A toy elephant needs a large, soft right ear that bends when the toy falls over and springs back. It must stay on when a child pulls it with 90 N.

The head is made of a face and a skull, screwed together, and the ear is laid in before they close. Take as datum the point where the seam passes the middle of the ear's root: 157 mm above the floor, about 43 mm from the toy's middle. The seam leans 8° there. The skull's rim has a notch 18.3 mm high and 2.4 deep, which the face closes. The face's rim is grooved inside for a tongue on the skull, so for 1.1 mm from the seam it is only 0.7 mm thick; at the notch the tongue is cut away and the groove is empty. The wall is 1.7 mm thick, and the space behind it is free for 6 mm inward.

The ear may reach 90 mm from the toy's middle and 200 mm above the floor, the toy's listed height. Glue is ruled out. We build 100,000 toys a year.

Softness and hold pull against each other, so the ear is thin outside the head and thick inside it. All of it is one TPE moulding.

A tab 17.8 mm high and 2.35 thick lies in the notch. At 90 N it carries 90/42 mm² = 2.1 MPa. Behind the wall it grows into a bar 24 mm high and 5.4 thick, which is too big for the notch as long as it keeps its shape. The bar bears on about 60 mm² above, below and behind the opening, or 1.5 MPa. In front it has almost no hold, because the empty groove in the face's rim lies there. TPE stretches and narrows under load, so the pull has to be tested.

The ear itself is 2.4 mm thick and dished by about 7 mm, which keeps so soft a sheet from flopping. A rolled rim stands out another 1.3 to 1.7 mm on the front and stiffens the free edge.

Where the ear meets the head it is trimmed to the head's side with a gap of 0.15 mm. The mould's parting follows the dish, so no slide is needed.

The part in FreeCAD (millimetres):

```python
"""Ear right. The origin is on the floor in the toy's middle, 7.2 mm behind the brief's datum; X points to the toy's back, Y to its right and Z up."""

import math
import FreeCAD as App
import Part
from FreeCAD import Vector


def sin(degrees):
    return math.sin(math.radians(degrees))


def cos(degrees):
    return math.cos(math.radians(degrees))


Y = Vector(0, 1, 0)
HEAD_ROWS = (  # z, half width, front x, seam x, back x, fullness of face and skull
    (103.5, 0, -19, -19, -19, 2, 2),
    (103.5, 10.5, -26, -19.5, -8, 2, 2),
    (108, 24, -37, -21, 9, 2.2, 2),
    (116, 38, -47, -20.5, 19, 2.3, 2),
    (126, 45, -52, -16.5, 28, 2.6, 2),
    (138, 45.5, -53, -10.5, 33, 2.6, 2),
    (152, 44.5, -52, -8, 34, 2.2, 2),
    (166, 40, -49.5, -6, 31.5, 2.1, 2),
    (179, 32.5, -42, -6, 25, 2.1, 2),
    (189, 20, -31.5, -6, 12, 2.1, 2),
    (193, 8.5, -18, -6, 2, 2, 2),
    (193, 0, -6, -6, -6, 2, 2),
)
EAR_ROWS = (  # z, y of the inner and outer edge, x of the rim, depth of the dish, thickness
    (194.5, 50, 50, -2, 0, 0),
    (194.5, 42.5, 57, -2, 0, 2.4),
    (189, 34, 66.5, -4, 3, 2.4),
    (177.5, 30, 74, -5.5, 7, 2.4),
    (162.5, 38.5, 78.5, -6.5, 7.5, 2.4),
    (148.5, 41.5, 81, -8.5, 7, 2.4),
    (137.5, 43.5, 80, -11.5, 5, 2.4),
    (130, 54, 77, -14, 2.4, 2.4),
    (127, 61.5, 72.5, -15, 0, 2.4),
    (127, 67, 67, -15, 0, 0),
)
EAR_EDGE, EAR_SWEEP, EAR_Y = 4, 0.12, 50  # fullness of the rim; how it sweeps back from that y
EAR_BEAD = (1.7, 2, 5.5)  # the rolled rim: how far it stands out, and from where to where it eases into the dish
EAR_PULL = Vector(1, 0, 0)
EAR_SECTIONS, EAR_POINTS = 56, 33
EAR_TIPS = (0.03, 0.97)  # where the loft starts and ends
EAR_TAB_Z, EAR_TAB, EAR_TAB_X, EAR_TAB_LEAN = 157, (18, 2.4), -7.2, 8  # tab: height, thickness


def blend(rows, t):
    """The row at t, from 0 to 1, on the cubic B-spline that the rows control."""
    spans = len(rows) - 3
    k = min(max(int(t * spans), 0), spans - 1)
    near = list(rows[k:k + 4])
    for level in (1, 2, 3):
        for j in range(3, level - 1, -1):
            low, high = max(k + j - 3, 0), min(k + j + 1 - level, spans)
            near[j] = [a + (b - a) * (t * spans - low) / (high - low) for a, b in zip(near[j - 1], near[j])]
    return near[3]


def oval(turn, fullness):
    """Across and up on a unit section: fullness 2 is an ellipse, 3 is full."""
    c, s = math.cos(turn), math.sin(turn)
    r = (abs(c) ** fullness + abs(s) ** fullness) ** (-1 / fullness)
    return c * r, s * r


def fade(value, full, none):
    """1 at full, easing to 0 at none."""
    f = min(max((value - none) / (full - none), 0), 1)
    return f * f * (3 - 2 * f)


def ear_rim():
    """The y and z of the ear's free edge."""
    rows = [blend(EAR_ROWS, k / 200) for k in range(201)]
    skull = [blend(HEAD_ROWS, k / 200) for k in range(201)]
    return [(y, z) for z, inner, outer, *_ in rows for y in (inner, outer) if y > min(skull, key=lambda row: abs(row[0] - z))[1] + 3]


EAR_RIM = ear_rim()


def ear_spot(row, turn):
    z, inner, outer, rim, dish, thick = row
    c, s = oval(turn, EAR_EDGE)
    y = (inner + outer) / 2 + c * (outer - inner) / 2
    bead = EAR_BEAD[0] * fade(min(math.dist((y, z), edge) for edge in EAR_RIM), *EAR_BEAD[1:]) * fade(thick, 2.4, 0) if s < 0 else 0
    return rim + EAR_SWEEP * (y - EAR_Y) + dish * (1 - abs(c) ** 2.4) + s * (thick / 2 + bead), y, z


def net():
    """Evenly spaced rows of the ear, from tip to tip."""
    start, end = EAR_TIPS
    fine = [start + (end - start) * k / 200 for k in range(201)]
    rings = [[ear_spot(blend(EAR_ROWS, t), k * math.pi / 2) for k in range(4)] for t in fine]
    run = [0]
    for a, b in zip(rings, rings[1:]):
        run.append(run[-1] + sum(map(math.dist, a, b)))
    rows = []
    for i in range(EAR_SECTIONS):
        reach = run[-1] * i / (EAR_SECTIONS - 1)
        k = min(sum(r <= reach for r in run) - 1, 199)
        t = fine[k] + (fine[k + 1] - fine[k]) * (reach - run[k]) / (run[k + 1] - run[k])
        rows.append(blend(EAR_ROWS, t))
    return rows


def curve(points):
    spline = Part.BSplineCurve()
    spline.interpolate(Points=points, Parameters=[float(k) for k in range(len(points))])
    return spline.toShape()


def outlines(rows, half):
    """The points of each section of one half. The first and last are flat."""
    turns = [half * math.pi * j / (EAR_POINTS - 1) for j in range(EAR_POINTS)]
    sections = [[Vector(*ear_spot(row, turn)) for turn in turns] for row in rows]
    for end in (0, -1):
        first, last = sections[end][0], sections[end][-1]
        normal = (last - first).cross(EAR_PULL).normalize()
        sections[end] = [p - normal * (p - first).dot(normal) for p in sections[end]]
    return sections


def whole_body():
    """Both halves of the ear as one solid."""
    rows = net()
    pairs = zip(outlines(rows, 1), outlines(rows, -1))
    wires = [Part.Wire([curve(a), curve([a[-1], *b[-2:0:-1], a[0]])]) for a, b in pairs]
    return Part.makeLoft(wires, True, False, False, 8)


def ear_tab_prism(offset, corners, length):
    """A polygon across the ear's tab, drawn out along the tab's normal, toward the back of the head."""
    normal = Vector(cos(EAR_TAB_LEAN), 0, -sin(EAR_TAB_LEAN))
    up = normal.cross(Y)
    origin = Vector(EAR_TAB_X, 0, EAR_TAB_Z) + normal * offset
    points = [origin + Y * u + up * v for u, v in corners]
    return Part.Face(Part.makePolygon(points + points[:1])).extrude(normal * length)


def ear_band(rise, outer, inner):
    """A strip of the tab's plane that follows the side of the head, from inner to outer beyond it."""
    def side(v):
        return min((blend(HEAD_ROWS, k / 400) for k in range(401)), key=lambda row: abs(row[0] - EAR_TAB_Z - v))[1]

    edge = [(side(v), v) for v in (rise * k / 2 for k in (-2, -1, 0, 1, 2))]
    return [(y + outer, v) for y, v in edge] + [(y + inner, v) for y, v in edge[::-1]]


def make_ear_right():
    high, thick = EAR_TAB
    rows = [blend(HEAD_ROWS, k / 30) for k in range(6, 28)]
    points = [Vector(-30, row[1] + 0.15, row[0]) for row in rows]
    edge = Part.BSplineCurve()
    edge.interpolate(points)
    back = Part.makePolygon([points[-1], Vector(-30, 0, rows[-1][0]), Vector(-30, 0, rows[0][0]), points[0]])
    head = Part.Face(Part.Wire([edge.toShape(), *back.Edges])).extrude(Vector(40, 0, 0))

    part = whole_body().cut(head)
    part = part.fuse(ear_tab_prism(0, ear_band(high / 2 - 0.1, 1.2, -4), thick - 0.05))
    part = part.fuse(ear_tab_prism(-1.5, ear_band(high / 2 + 3, -2.6, -5.6), thick + 3))
    return part.removeSplitter()


result = make_ear_right()
Part.show(result)
```
